- Stiff core of a prosthetic thumb's end, inside a stretched silicone cover whose outside ends 43.5 mm from the joint.
- Datum: the joint's axis; x to the tip, y to the pad.
- Joint: turns on a 3 mm dowel held in a fork with a 7 mm gap. The fork's cheeks reach 5.5 mm past the axis, and the round end of the silicone sleeve over them reaches 11 mm; the wide part must clear both.
- A 2 mm thick link, in the middle plane, bends the joint. Its 2 x 6 mm pin is fixed here, 7 mm from the joint, 57° from x toward the pad.
- A force-sensing film, 8 x 6 mm, needs a flat place on the pad.
- 40 N on the pad, 30 mm from the joint, which puts up to 190 N on the link.
- Indoor and outdoor wear, sweat; 200 a year.

The joint needs a narrow part and the pad a wide one. So the core is milled from PA6-GF30 plate, 14 mm thick, and cut down on both sides to a tongue of 6.6 mm for the first 12 mm. The tongue has 0.2 mm of play on each side in the fork.

A slot 2.2 mm wide, open to the rear and to the pad, takes the link. It leaves two ears of 2.2 mm: 190 N on 3.8 mm of a 2 mm pin is 25 MPa, which the filled nylon bears without a bush. The pin is bonded into 2.03 mm holes, and the joint turns in a 3.03 mm one.

At the tongue's end the pad load gives 40 N x 18 mm. The 6.6 x 9.3 mm under the slot carries that at under 10 MPa.

A low rib across the back keys into the silicone, so that the cover does not slide off. The pad side runs straight to the rounded tip, and the film lies there.

The part in build123d (millimetres):

```python
"""Thumb distal."""

import math
from collections import namedtuple
from build123d import *

Z = Vector(0, 0, 1)
Bore = namedtuple("Bore", "at way d depth kind through lead", defaults=("drill", True, 0.2))
PITCH = {2: 0.4, 2.5: 0.45, 3: 0.5, 4: 0.7}  # metric coarse
RUN = 0.03


def polar(radius, angle, centre=(0, 0)):
    return centre[0] + radius * math.cos(math.radians(angle)), centre[1] + radius * math.sin(math.radians(angle))


AXLE_D = 3
LINK_PIN_D = 2
LINK_PIN_SEAT = LINK_PIN_D + 0.03  # the thinnest pins are bonded, not pressed
THUMB_TONGUE = 6.6
THUMB_TIP_W = 14
THUMB_ARM = 7
THUMB_ARM_ANGLE = 57
THUMB_LINK_T = 2


def outline(*corners, mode=Mode.ADD):
    """A polygon whose corners (x, y, radius) are rounded."""
    points = [Vector(c[0], c[1]) for c in corners]
    ends, edges = [], []
    for k, (p, c) in enumerate(zip(points, corners)):
        radius = c[2] if len(c) > 2 else 0
        a, b = (points[k - 1] - p).normalized(), (points[(k + 1) % len(points)] - p).normalized()
        half = math.acos(a.dot(b)) / 2
        ends.append((p + a * radius / math.tan(half), p + b * radius / math.tan(half)))
        if radius:
            edges.append(Edge.make_three_point_arc(ends[-1][0], p + (a + b).normalized() * (radius / math.sin(half) - radius), ends[-1][1]))
    edges += [Edge.make_line(ends[k - 1][1], e[0]) for k, e in enumerate(ends) if (ends[k - 1][1] - e[0]).length > 1e-6]
    add(Face(Wire.combine(edges)[0]), mode=mode)


def belt(*circles, mode=Mode.ADD):
    """The outline that a belt takes anticlockwise round circles (x, y, radius); a negative radius makes a hollow."""
    normals, edges = [], []
    for a, b in zip(circles, circles[1:] + circles[:1]):
        normals.append(math.degrees(math.atan2(b[1] - a[1], b[0] - a[0]) - math.acos((a[2] - b[2]) / math.dist(a[:2], b[:2]))))
        edges.append(Edge.make_line(polar(a[2], normals[-1], a), polar(b[2], normals[-1], b)))
    for k, c in enumerate(circles):
        if c[2]:
            sweep = (normals[k] - normals[k - 1]) % math.copysign(360, c[2])
            edges.append(Edge.make_three_point_arc(*(polar(c[2], normals[k - 1] + sweep * t, c) for t in (0, 0.5, 1))))
    add(Face(Wire.combine(edges)[0]), mode=mode)


def block(xs, ys, zs, mode=Mode.ADD):
    """A box between three pairs of coordinates."""
    with Locations(tuple(sum(v) / 2 for v in (xs, ys, zs))):
        Box(*(abs(v[1] - v[0]) for v in (xs, ys, zs)), mode=mode)


def turned(profile, at=(0, 0, 0), way=Z, mode=Mode.ADD):
    """Revolves the corners (radius, height, rounding) about the line from at along way."""
    with BuildSketch(mode=Mode.PRIVATE) as half:
        outline(*profile)
    add(Plane(at, z_dir=way) * Solid.revolve(Plane.XZ * half.face(), 360, Axis.Z), mode=mode)


def tap_depth(b):
    """How deep the drill goes for a hole: beyond a blind thread by three pitches."""
    return b.depth + (3 * PITCH[b.d] if b.kind == "tap" and not b.through else 0)


def drill(bores):
    for b in bores:
        r = b.d / 2
        floor = [(0, b.depth)]
        if b.kind == "tap" and not b.through:
            core = r - PITCH[b.d] / 2
            floor = [(core, b.depth), (core, tap_depth(b)), (0, tap_depth(b) + 0.36 * core)]
        mouth = [(r + b.lead, 0), (r, b.lead)] if b.lead else [(r, 0)]
        turned([(0, 0), *mouth, (r, b.depth), *floor], b.at, b.way, Mode.SUBTRACT)


def pin_holes(width, *holes):
    """Reamed holes (x, y, d) through a piece that lies about z = 0."""
    return [Bore((x, y, width / 2), -Z, d, width, "ream") for x, y, d in holes]


THUMB_CIRCLES = (0, 0, 5.5), (11.5, -9.2, -3.2), (14.3, -5.1, 1.5), (17.2, -9.1, -3.2), (34, 0, 5), (11, 10, -3.5), (*polar(THUMB_ARM, THUMB_ARM_ANGLE), 2.5)
THUMB_DISTAL_HOLES = pin_holes(THUMB_TONGUE, (0, 0, AXLE_D + RUN), (*polar(THUMB_ARM, THUMB_ARM_ANGLE), LINK_PIN_SEAT))
THUMB_SLOT, THUMB_SLOT_W = Pos(0, 0.8) * Rot(0, 0, 12), THUMB_LINK_T + 0.2

with BuildPart() as segment:
    with BuildSketch():
        belt(*THUMB_CIRCLES)
    extrude(amount=THUMB_TIP_W / 2, both=True)
    for s in (1, -1):
        block((-10, 12), (-15, 15), (s * THUMB_TONGUE / 2, s * 10), Mode.SUBTRACT)
    with Locations(THUMB_SLOT):
        block((-10, 40), (0, 10), (-THUMB_SLOT_W / 2, THUMB_SLOT_W / 2), Mode.SUBTRACT)
    drill(THUMB_DISTAL_HOLES)

result = segment.part
```
